Please design the plate that closes the short stage of a vacuum pump and carries its oil pump. We run an iron foundry and need 400 a year. Datum: bore axis at the inner face; x right as seen from outside, y outward, z up; mm.

- Body: bore 284; eight M10 threads on radius 165, first at 22.5°; 8 mm dowels at 45° and 225°. Oil ducts at x 161: suction z 40, pressure z 25.
- Shaft at z 25: bearing 25×52×20.6 from y 4.4, inner ring 35.5 outside; a 40 collar reaches in to y 2.9.
- Rotor: end gap 0.05. The plate is shifted at assembly to set the rotor's gap to the bore.
- Oil pump: 105 in diameter, centred on x 17, z 25, seated at y 22; four M6 screws on radius 47. It clamps the bearing. Suction x 45.3, z 40; delivery x 51.2, z 25, where a valve stop 9.6 across stands 16 deep.
- M6 oil jet at x 33, z 25.
- Outside air presses with 1 bar.
- For service the plate comes off with its bearing and leaves the rotor.

This plate is end wall, bearing housing and oil manifold at once. It is a sand-cast iron disc, 357 mm across and 30 mm thick, turned all over. The pump's recess, 106 mm wide and 8 mm deep, and the bearing seat are cut in one set-up.

Even if it were only 22 mm thick throughout, 1 bar would bend it about 0.065 x 0.1 x 142⁴/1.05e8 = 0.025 mm, half the rotor's end gap.

The bearing enters from outside, against a shoulder with a 45 mm hole. The 40 mm collar fits inside it, and only the outer ring bears. So the plate draws off with its bearing, pushed by screws in two M10 threads. The bearing stands 3 mm above the recess floor, where the pump can clamp it.

Both ducts are drilled in from the rim, 13 mm behind the joint, and plugged there. The pressure duct meets the valve's hole and runs on at 3.8 mm to the jet. Screw holes of 11 mm leave play for setting the gap. Dowel holes finished beforehand at 7.98 mm would pin the plate and undo that setting, so the plate has only two pilot holes of 7.8 mm. The body's designer is asked to leave the body undrilled at these two places. Once the gap is set and the screws are tight, drill 15 mm deep into the body through the pilots, and ream plate and body together to 7.98 mm. Afterwards ream the body's holes out to 8 mm, so that the dowels stay tight in the plate and come off with it.

The part in build123d (millimetres):

```python
"""Rear plate. The origin is the brief's datum, but y points inward here: the plate lies from y = 0 to y = -30."""

from math import asin, cos, degrees, radians, sin, tan
from build123d import *

ECCENTRIC = 25  # the shaft lies this far above the axis of the bore
BREAK = 0.5
LEAD_L = 1  # seats and journals begin with a lead-in of 30 degrees
LEAD = LEAD_L * tan(radians(30))
BALL_ROOM = 10
PICKUP_RISE = 15
GEAR_MODULE = 2
GEAR_TEETH = 14
GEAR_SHIFT = 0.3
GEAR_CENTRES = GEAR_MODULE * (GEAR_TEETH + 2 * GEAR_SHIFT)  # which leaves 0.12 of backlash
OIL_PUMP_RECESS = 106
OIL_PUMP_SUNK = 8
OILWAY_R = 22
OILWAY_W = 6
FEED_VALVE_SUNK = 16  # the feed valve's stop stands this deep in the rear plate, and its seat is in the oil pump
REAR_PLATE_D, REAR_PLATE_T = 357, 30
CAP_OFFSET = 17
CAP_SCREW_R = 47
CAP_TAP = 12
PLATE_SCREW_R = 165
PLATE_SCREW_COUNT = 8
PLATE_RING = (295, 5)
PLATE_SINK = 11
DOWEL_PILOT = 7.8  # reamed to 7.98 together with the body, once the rotor's gap is set
DUCT_X = 161
DUCT_DEPTH = 13
DUCT_PLUG_X = 173
DUCT_RING = (8, 2)
JET_X = 33
DUCT_PLUG, DUCT_PLUG_PITCH, DUCT_PLUG_L = 8, 1, 8  # a taper plug DIN 906 M8 x 1 shuts each at the rim
DUCT_TAP_X = DUCT_PLUG_X - DUCT_PLUG_L - 2 * DUCT_PLUG_PITCH
OUTER_DUCT_D = DUCT_PLUG - DUCT_PLUG_PITCH
INNER_DUCT_D = 3.8
DUCT_MOUTH = 6
JET_TAP = 10
REAR_BEARING = (25, 35.5, 52, 20.6)
REAR_SHOULDER = 45
REAR_BEARING_AT = 4.4
OIL_PUMP_AT = REAR_PLATE_T - OIL_PUMP_SUNK
PITCH = {4: 0.7, 5: 0.8, 6: 1, 8: 1.25, 10: 1.5, 12: 1.75, 16: 2}
CLEAR = {4: 4.5, 5: 5.5, 6: 6.6, 8: 9, 10: 11, 12: 13.5, 16: 17.5}
CAP_HEAD = {5: (8.5, 4), 6: (10, 5), 8: (13, 6), 10: (16, 8)}  # ISO 4762: head, key
FRONT = (0, 1, 0)
REAR = (0, -1, 0)
RIGHT = (1, 0, 0)
CUT = Mode.SUBTRACT


def polar(r, angle, centre=(0, 0)):
    return centre[0] + r * cos(radians(angle)), centre[1] + r * sin(radians(angle))


def circle_of(r, count, start=45, centre=(0, 0)):
    return [polar(r, start + k * 360 / count, centre) for k in range(count)]


def facing(point, way):
    """A place whose z points that way."""
    return Plane(point, x_dir=(0, way[0], 0) if way[0] else RIGHT, z_dir=way).location


def on_end(points, y, way):
    return [facing((x, y, z), way) for x, z in points]


def on_face(place, points, z=0):
    return [place * Pos(x, y, z) for x, y in points]


def duct_mouths(ducts, y, way):
    return [duct * facing((DUCT_X, y, ECCENTRIC), way) for duct in ducts]


def duct_entries(ducts, x, way):
    """Places on the axes of a plate's ducts, looking out through its rim."""
    return [duct * facing((x, -way[1] * DUCT_DEPTH, ECCENTRIC), RIGHT) for duct in ducts]


HERE = Location()
REAR_DUCTS = (HERE, Pos(0, 0, PICKUP_RISE))
IDLER_AT = (GEAR_CENTRES - CAP_OFFSET, 0)
INTAKE_ANGLE = degrees(asin(PICKUP_RISE / OILWAY_R))
INTAKE_AT, DELIVERY_AT = polar(OILWAY_R, INTAKE_ANGLE, IDLER_AT), polar(OILWAY_R, 0, IDLER_AT)
REAR_BORES = [[(OUTER_DUCT_D, CAP_OFFSET + DELIVERY_AT[0]), (INNER_DUCT_D, JET_X)], [(OUTER_DUCT_D, CAP_OFFSET + INTAKE_AT[0])]]
PLATE_SCREWS, PLATE_DOWELS = circle_of(PLATE_SCREW_R, PLATE_SCREW_COUNT, 180 / PLATE_SCREW_COUNT), circle_of(PLATE_SCREW_R, 2)
JACKING_HOLES = circle_of(PLATE_SCREW_R, 2, 135)  # two of its own screws push the plate off the body, and its dowels with it
CAP_SCREWS = circle_of(CAP_SCREW_R, 4)
REAR_CAP_FACE = facing((CAP_OFFSET, -OIL_PUMP_AT, ECCENTRIC), REAR)
REAR_BEARING_FACE = facing((0, -OIL_PUMP_AT, ECCENTRIC), REAR)
JET_FACE, OIL_PUMP_MOUTH = facing((JET_X, -OIL_PUMP_AT, ECCENTRIC), REAR), REAR_CAP_FACE * Pos(0, 0, OIL_PUMP_SUNK)


def outline(points, plane=Plane.XY, radius=0):
    """A closed outline on a plane. A third number on a point rounds that corner, and radius rounds them all."""
    with BuildSketch(plane) as sketch:
        with BuildLine():
            Polyline(*(point[:2] for point in points), close=True)
        make_face()
        if radius:
            fillet(sketch.vertices(), radius)
        for x, y, r in (point for point in points if len(point) == 3):
            fillet(sketch.vertices().sort_by_distance((x, y, 0))[0], r)
    return sketch.sketch


def turned(section, axis=Axis.Z, mode=Mode.ADD):
    """Revolves a half section, given as radius and length, that is filled in to the axis."""
    closed = [(0, section[0][1]), *section, (0, section[-1][1])]
    revolve(outline(closed, Plane.XZ if axis == Axis.Z else Plane.XY), axis, mode=mode)


def sink(places, profile):
    """Cuts a round hole of that half section at each place."""
    with BuildPart() as tool:
        revolve(outline([(0, profile[0][1]), *profile], Plane.XZ), Axis.Z)
    with Locations(*places):
        add(tool.part, mode=CUT)


def drill(places, d, depth, flat=False):
    sink(places, [(d / 2, 0), (d / 2, -depth), (0, -depth - (0 if flat else 0.3 * d))])


def seat(place, d, depth):
    """A bored seat with a lead-in and a flat shoulder."""
    sink([place], [(d / 2 + LEAD, 0), (d / 2, -LEAD_L), (d / 2, -depth), (0, -depth)])


def tap(places, d, depth, pitch=None):
    """A blind thread, drilled three pitches deeper."""
    pitch = pitch or PITCH[d]
    core, floor = (d - pitch) / 2, -depth - 3 * pitch
    sink(places, [(d / 2, 0), (d / 2, -depth), (core, -depth), (core, floor), (0, floor - 0.6 * core)])


def counterbore(places, size, sunk, depth):
    head, r = CAP_HEAD[size][0] / 2 + 1, CLEAR[size] / 2
    sink(places, [(head, 0), (head, -sunk), (r, -sunk), (r, -depth), (0, -depth)])


def groove_depth(ring):
    """An O-ring is squeezed by about 22%."""
    return round(0.78 * ring[1], 1)


def groove_radii(ring):
    return ring[0] / 2, ring[0] / 2 + 1.3 * ring[1]


def ring_groove(place, ring):
    with BuildSketch(Plane(place)) as sketch:
        Circle(groove_radii(ring)[1])
        Circle(groove_radii(ring)[0], mode=CUT)
    extrude(sketch.sketch, -groove_depth(ring), mode=CUT)


def barrel(d, start, end, first=0, last=0):
    """Half section of a plain round, with a chamfer at either end."""
    r = d / 2
    return ([(r - first, start)] if first else []) + [(r, start + abs(first)), (r, end - abs(last))] + ([(r - last, end)] if last else [])


def plate_joint(way, rim, ducts, bores):
    """What the plate has on the face that looks that way: ring groove, pilot holes of the dowels and oil ducts."""
    ring_groove(facing((0, 0, 0), way), PLATE_RING)
    drill(on_end(PLATE_DOWELS, 0, way), DOWEL_PILOT, REAR_PLATE_T, flat=True)
    mouths, entries = duct_mouths(ducts, 0, way), duct_entries(ducts, rim / 2, way)
    drill(mouths, DUCT_RING[0] + 2 * DUCT_RING[1], groove_depth(DUCT_RING), flat=True)
    drill(mouths, DUCT_MOUTH, DUCT_DEPTH)
    for entry, steps in zip(entries, bores):
        for d, end in steps:
            drill([entry], d, rim / 2 - end)
    drill(entries, DUCT_PLUG, rim / 2 - DUCT_TAP_X, flat=True)


with BuildPart() as plate:
    turned(barrel(REAR_PLATE_D, -REAR_PLATE_T, 0, BREAK, BREAK), Axis.Y)
    drill([OIL_PUMP_MOUTH], OIL_PUMP_RECESS, OIL_PUMP_SUNK, flat=True)
    drill([REAR_BEARING_FACE], REAR_SHOULDER, OIL_PUMP_AT)
    seat(REAR_BEARING_FACE, REAR_BEARING[2], OIL_PUMP_AT - REAR_BEARING_AT)
    drill(on_end(JACKING_HOLES, -REAR_PLATE_T, REAR), 10, REAR_PLATE_T)
    counterbore(on_end(PLATE_SCREWS, -REAR_PLATE_T, REAR), 10, PLATE_SINK, REAR_PLATE_T)
    tap(on_face(REAR_CAP_FACE, CAP_SCREWS), 6, CAP_TAP)
    drill(on_face(REAR_CAP_FACE, [DELIVERY_AT]), BALL_ROOM, FEED_VALVE_SUNK, flat=True)
    drill(on_face(REAR_CAP_FACE, [INTAKE_AT]), OILWAY_W, OIL_PUMP_AT - DUCT_DEPTH)
    tap([JET_FACE], 6, JET_TAP)
    plate_joint(FRONT, REAR_PLATE_D, REAR_DUCTS, REAR_BORES)

result = plate.part
```
